A 24 kg battery is lowered by hand into a compartment and onto a plug-in socket, and must arrive square to it. The compartment is 116 mm deep between two steel faces and the battery is 108 mm deep, centred between them. The socket's pins float by 1.5 mm; their tips stand 310 mm above the ground and enter holes 40 mm above the battery's underside. One guide is wanted on each face, in line with the socket, starting no lower than 305 mm. The battery slides past it at every exchange and may catch its upper end. Two guides a truck make 300 a year.

Each side has (116 - 108) / 2 = 4 mm to fill. Flat bar 3 mm thick leaves 1 mm, which is inside the socket's float of 1.5 mm, so the pins find their holes wherever the battery lies.

The bar is standard 40 x 3 mm S235, sawn to about 150 mm. Starting at 305 mm, it reaches about 455 mm. The battery is guided from the moment its underside enters there. When its holes meet the pins at 310 mm, the underside is at 270 mm, so it has been guided for some 180 mm by then.

The one worked feature is the mitre at the upper end. It drops 5.2 mm across the 3 mm thickness, toward the battery, so a lower edge that comes down off centre slides in and doesn't land on a square end. One saw cut makes it, and the same piece, turned round, serves the other face.

The model, in CadQuery:

```python
"""Battery guide. One of two bars that lead the battery onto its socket. It is welded on at its -x face. Its lower end, 305 mm above the ground, is at z = 0."""

from math import radians, tan
import cadquery as cq

GUIDE_BAR = (3, 40, 150)
GUIDE_LEAD = 60

half, length = GUIDE_BAR[0] / 2, GUIDE_BAR[2]
lead = half * tan(radians(GUIDE_LEAD))

result = (
    cq.Workplane("XZ")
    .polyline([(-half, 0), (half, 0), (half, length - lead), (-half, length + lead)])
    .close()
    .extrude(GUIDE_BAR[1] / 2, both=True)
)
```
